A 125 A breaker's switching and latching mechanism is to be built as a unit outside its case. This part holds its axes, which run along Z, except the crossbar's, which has its bearings in the case.

- Datum: the middle of the case's back; X toward the line end, Y toward the user, Z across.
- It stands on the case's floor at Y = 5, held by M3 screws from behind at X = -38 and 14, Z = 0.
- 3 mm pins, which must sit tight: catch at X = -43, Y = 12.5; cradle at X = 17.5, Y = 45.
- An 8 mm trip shaft turns at X = -41, Y = 42.
- A handle lever 24.4 mm wide rocks on two studs with 3 mm shanks at X = -1.5, Y = 26. Springs load each with up to 90 N.
- A 10 mm square crossbar, its corners rounded by 1 mm, is pushed in from the side and turns at X = -17, Y = 24.
- The cranks strike it at Y = 6.5, X = -25 to -19.
- The cradle overlaps the catch by only 0.9 mm.
- Room: 28.8 mm wide, X = -50 to 50, up to Y = 50.
- 5,000 a year.

An overlap of 0.9 mm at the latch leaves little for errors, so catch, cradle and trip shaft should find their places in one piece of metal, not in a moulded case. I fold a U from 1.5 mm steel: a floor 71 mm long and two cheeks. It is blanked in one stroke and folded in a U-die.

The seats for the two pins are reamed in line after folding, to 2.98 mm, so that they grip 3 mm pins. The shaft runs in 8.2 mm holes.

Outside it is 27.8 mm wide, which leaves 0.5 mm a side in the case. Inside, 24.8 mm guide the lever with 0.2 mm a side. A stud's 90 N bears on 3 x 1.5 mm, or 20 N/mm².

The crossbar measures 13.3 mm over its rounded corners. Holes of 15 mm let it in from the side and let it turn.

The floor's upper face, at Y = 6.5, is the cranks' stop. Two 4.2 mm holes in it take pressed-in M3 nuts for the screws from behind.

The part in FreeCAD (millimetres):

```python
"""Mechanism frame."""

import FreeCAD as App
import Part
from FreeCAD import Vector
import math

PLAY = 0.2  # on the diameter of moulded and punched pivots and seats
MAIN_SPLIT = 24
MAIN_FLOOR = 5
CROSSBAR_AT = (-17, MAIN_SPLIT)
MECH_T = 1.5
MECH_HOLE = 3.1
MECH_SEAT = 2.98  # reamed; it grips a solid pivot pin, ISO 2338 m6
FRAME_FROM, FRAME_TO, FRAME_W, FRAME_TOP, FRAME_SCREWS, FRAME_BORE = -49, 22, 27.8, 49.5, (-38, 14), 15
FRAME_CHEEK = [(FRAME_FROM, 8), (FRAME_TO, 8), (FRAME_TO, FRAME_TOP, 4), (12, FRAME_TOP, 4), (6, 36, 4), (-28, 36, 4),
               (-34, FRAME_TOP, 4), (FRAME_FROM, FRAME_TOP, 4)]
LEVER_PIVOT = (-1.5, 26)
MAIN_CRADLE_PIVOT = (17.5, 45)
CATCH_PIVOT = (-43, 12.5)
SHAFT_X = -41
SHAFT_Y = 42
SHAFT_D = 8
SHAFT_AT = (SHAFT_X, SHAFT_Y)
CLINCH_HOLE = {3: 4.2, 4: 5.4, 5: 6.4}


def outline(corners):
    """A closed outline with rounded corners."""
    points = [Vector(c[0], c[1], 0) for c in corners]
    bends = []  # start, middle and end of each corner
    for i, corner in enumerate(corners):
        p = points[i]
        if len(corner) == 2:
            bends.append((p, p, p))
            continue
        radius = corner[2]
        u = (points[i - 1] - p).normalize()
        v = (points[(i + 1) % len(points)] - p).normalize()
        half = u.getAngle(v) / 2
        reach = radius / math.tan(half)
        middle = p + (u + v).normalize() * (radius / math.sin(half) - radius)
        bends.append((p + u * reach, middle, p + v * reach))
    edges = []
    for i, (start, middle, end) in enumerate(bends):
        last = bends[i - 1][2]
        if last.distanceToPoint(start) > 1e-6:  # two bends may meet without a straight
            edges.append(Part.makeLine(last, start))
        if len(corners[i]) == 3:
            edges.append(Part.Arc(start, middle, end).toShape())
    return Part.Face(Part.Wire(edges))


def prism(face, start, end):
    """Extrudes a face between two levels of Z."""
    return face.translated(Vector(0, 0, start)).extrude(Vector(0, 0, end - start))


def channel(cheek, wide, thickness, back, span):
    """A U of sheet: two cheeks, and a web whose outside lies at the level back, bent toward them at a radius of one thickness."""
    outer = wide / 2
    inner = outer - thickness
    edge = back + 2 * thickness
    web = prism(outline([(-outer, edge), (-outer, back, 2 * thickness), (outer, back, 2 * thickness), (outer, edge),
                         (inner, edge), (inner, back + thickness, thickness),
                         (-inner, back + thickness, thickness), (-inner, edge)]), *span)
    web.rotate(Vector(0, 0, 0), Vector(0, 1, 0), 90)  # the profile's x is -Z, its y is Y
    return web.multiFuse([prism(cheek, -outer, -inner), prism(cheek, inner, outer)]).removeSplitter()


frame = channel(outline(FRAME_CHEEK), FRAME_W, MECH_T, MAIN_FLOOR, (FRAME_FROM, FRAME_TO))

holes = []
for diameter, (x, y) in [(MECH_SEAT, CATCH_PIVOT), (MECH_SEAT, MAIN_CRADLE_PIVOT), (MECH_HOLE, LEVER_PIVOT),
                         (FRAME_BORE, CROSSBAR_AT), (SHAFT_D + PLAY, SHAFT_AT)]:
    holes.append(Part.makeCylinder(diameter / 2, FRAME_W + 2, Vector(x, y, -FRAME_W / 2 - 1)))
for x in FRAME_SCREWS:
    holes.append(Part.makeCylinder(CLINCH_HOLE[3] / 2, MECH_T + 2, Vector(x, MAIN_FLOOR - 1, 0), Vector(0, 1, 0)))

result = frame.cut(holes)
Part.show(result)
```
